This pin carries the middle gear of a three-gear train in a closed, greased case.

Both of its ends rest in blind sockets of 30 mm bore, each 12 deep, in two steel walls whose faces are 30.5 apart. The gear turns on a needle bearing, 20 wide and centred between the walls, that has no inner ring: its rollers run straight on the pin, at a nominal 30 mm. At peak torque the two gear meshes together push on the pin with 25 kN, always square to it. The gear turns at about 60 rpm, either way. The case is closed by pushing its second wall over the pin. We need 160 a year.

The rollers run on the pin itself, so its surface has to be a bearing track. I turn it from 16MnCr5, case-harden it to 60 HRC, 0.9 deep, and grind it. The hard skin bears the rollers while the core stays tough.

Ground to 29.98, it slides into both sockets by hand. The sockets' floors are 54.5 apart, and the pin is 54 long, so the walls close on each other and not on the pin.

Bending is mild. With support at the sockets' middles, 42.5 apart, the moment is 25,000 / 4 × (42.5 − 10) = 0.20 kNm, or about 77 N/mm² in a 30 mm pin. Each socket sees 12,500 / (30 × 12) = 35 N/mm².

Chamfers of 0.8 mm lead the ends in as the case is closed. It has no head, groove or hole, because the sockets' floors keep it in place.

The part in CadQuery (millimetres):

```python
"""Idler pin."""

import cadquery as cq

POCKET_DEPTH = 30.5
NEEDLE = (30, 40, 20)
IDLER_SOCKET = 12
SLIP = 0.02
LEAD_IN = 0.8

IDLER_PIN_L = 2 * IDLER_SOCKET + POCKET_DEPTH - 0.5

pin = (
    cq.Workplane("XY")
    .circle((NEEDLE[0] - SLIP) / 2)
    .extrude(IDLER_PIN_L)
    .faces("<Z or >Z")
    .edges()
    .chamfer(LEAD_IN)
)

result = pin
```
